This gear turns the hollow input hub of a robot's base reducer. Take the hub's flange face as zero. The flange is 76 mm across, with a 52 mm pilot standing 10 mm up and six M4 threads on a 64 mm circle. The driving pinion has 20 teeth of module 1.5 and 20° pressure angle, runs 70.5 mm from the hub's axis and covers −1 to +14 mm. The housing's ceiling is at 18 mm. Peak torque on the hub is about 47 N m, reversing, at up to 950 rpm in grease. Play matters, because it shows at the tool. Yearly need: 300.

The centre distance fixes the tooth count: 2 × 70.5 / 1.5 − 20 = 74. At 47 N m the tooth force is 47 / 0.0555 = 850 N. On a 12 mm face that bends the teeth at about 850 / (12 × 1.5 × 0.43) = 110 MPa, so wear decides the material. I use 16MnCr5, hobbed, case hardened and ground, with each tooth thinned by only 0.08 mm to keep play small.

The 12 mm width lies wholly within the pinion's and leaves 6 mm to the ceiling, enough for 4 mm screw heads. The blank is a plain disc. Its 52 mm H7 bore centres it on the pilot, with a small lead-in on the hub side. Six 4.5 mm holes take the screws. Each carries 47 / 0.032 / 6 = 245 N, which friction between the gear and the hub's flange, clamped by the screws, holds easily.

The model, in FreeCAD:

```python
"""Centre gear."""

import math

import FreeCAD as App
import Part
from FreeCAD import Vector


def polar(radius, angle):
    return Vector(radius * math.cos(math.radians(angle)), radius * math.sin(math.radians(angle)), 0)


def ring(circle, count):
    """Places on a bolt circle; they straddle the x axis."""
    start = 180 / count
    return [polar(circle / 2, start + 360 * k / count) for k in range(count)]


CLEAR = {3: 3.4, 4: 4.5, 5: 5.5, 6: 6.6, 8: 9, 10: 11}
LEAD_IN = 0.5
HUB = {"pilot": 52, "circle": 64, "n": 6, "m": 4}  # hollow input of the J1 reducer
MODULE = 1.5
GEAR_TEETH = 74
BACKLASH = 0.08
GEAR_W = 12


def lathe(points):
    """A half section of (radius, height) points, revolved about the z axis."""
    outline = [Vector(r, 0, z) for r, z in points]
    face = Part.Face(Part.makePolygon([*outline, outline[0]]))
    return face.revolve(Vector(0, 0, 0), Vector(0, 0, 1), 360)


def spur_outline(teeth):
    """Involute teeth of 20 degrees, the first on the x axis."""
    pitch_r = MODULE * teeth / 2
    base_r, root_r, tip_r = pitch_r * math.cos(math.radians(20)), pitch_r - 1.25 * MODULE, pitch_r + MODULE

    def involute(r):
        a = math.acos(min(base_r / r, 1))
        return math.tan(a) - a

    def half(r):
        return math.degrees((math.pi * MODULE - 2 * BACKLASH) / (4 * pitch_r) + involute(pitch_r) - involute(r))

    def at(point, side, k):
        return polar(point[0], 360 * k / teeth + side * point[1])

    start = max(base_r, root_r + 0.45)
    flank = [(r, half(r)) for r in (start, (start + tip_r) / 2, tip_r)]
    foot = (root_r, half(start) + math.degrees(0.3 / root_r))
    edges = []
    for k in range(teeth):
        edges += [
            Part.LineSegment(at(foot, -1, k), at(flank[0], -1, k)).toShape(),
            Part.Arc(*(at(p, -1, k) for p in flank)).toShape(),
            Part.LineSegment(at(flank[2], -1, k), at(flank[2], 1, k)).toShape(),
            Part.Arc(*(at(p, 1, k) for p in flank[::-1])).toShape(),
            Part.LineSegment(at(flank[0], 1, k), at(foot, 1, k)).toShape(),
            Part.LineSegment(at(foot, 1, k), at(foot, -1, (k + 1) % teeth)).toShape(),
        ]
    return Part.Face(Part.Wire(edges))


gear = spur_outline(GEAR_TEETH).extrude(Vector(0, 0, GEAR_W))

# pilot seat, with its lead-in at the bottom
r = HUB["pilot"] / 2
seat = lathe([
    (0, -0.5),
    (r + LEAD_IN, -0.5),
    (r + LEAD_IN, 0),
    (r, LEAD_IN),
    (r, GEAR_W + 0.5),
    (0, GEAR_W + 0.5),
])
gear = gear.cut(seat)

for place in ring(HUB["circle"], HUB["n"]):
    gear = gear.cut(Part.makeCylinder(CLEAR[HUB["m"]] / 2, GEAR_W + 1, place - Vector(0, 0, 0.5)))

result = gear
Part.show(result)
```
